- Sits on the rod of a small air cylinder, between the rod's shoulder and the piston, and holds a switch magnet.
- Datum: the shoulder, y = 0; the piston's face is at y = 3.0 (mm).
- Rod: M2 thread through the middle; shoulder 2.7 across.
- The joint clamps the carrier with about 525 N. The brittle magnet must carry none of it.
- Magnet: ring, 5.6 outside, 3.5 bore, 2 long, against the piston's side. Only one of the two cylinders has it, but both need the same stack length.
- A soft ring, 5 across and 2.7 bore, rests on the shoulder side and brings 135 N at the end of the stroke.
- Cylinder bore: 6.
- 4,000 a year.

The clamping force has to go round the magnet, so a hub runs through the ring and touches the piston. It is 2.2 mm long against the magnet's 2 mm, and the 0.2 mm difference keeps the force off the ring. At 3.35 mm across, it leaves a thin gap for glue.

A flange 5 mm across and 0.8 mm thick backs the whole soft ring at the end of the stroke.

The tightest spot is under the rod's shoulder. With a 2.05 mm bore, 2.4 mm² carries 525 N, or about 217 MPa. Drawn brass bar yields at about 300 MPa, and brass doesn't short the magnet's field as steel would. So it is C360, turned from bar. Both ends are seats, so the parted end is faced as well.

CAD program (build123d, mm):

```python
"""Magnet carrier. z = 0 is the flange's outer face, on the rod's shoulder; z here is the brief's y."""

from build123d import *

edge_break = 0.2
magnet_bore = 3.5
magnet_l = 2
carrier_d, carrier_flange, carrier_bore = 5, 0.8, 2.05
hub_d, hub_l = magnet_bore - 0.15, magnet_l + 0.2  # the hub takes the piston's clamping force off the magnet
FROM_BASE = (Align.CENTER, Align.CENTER, Align.MIN)


def rims(part):
    """The outer edge of each end face of a round piece."""
    ends = part.faces().filter_by(Axis.Z).sort_by(Axis.Z)
    return ends[0].outer_wire().edges() + ends[-1].outer_wire().edges()


with BuildPart() as carrier:
    Cylinder(carrier_d / 2, carrier_flange, align=FROM_BASE)
    Cylinder(hub_d / 2, carrier_flange + hub_l, align=FROM_BASE)
    chamfer(rims(carrier)[-1], edge_break)
    Hole(carrier_bore / 2)

result = carrier.part
```
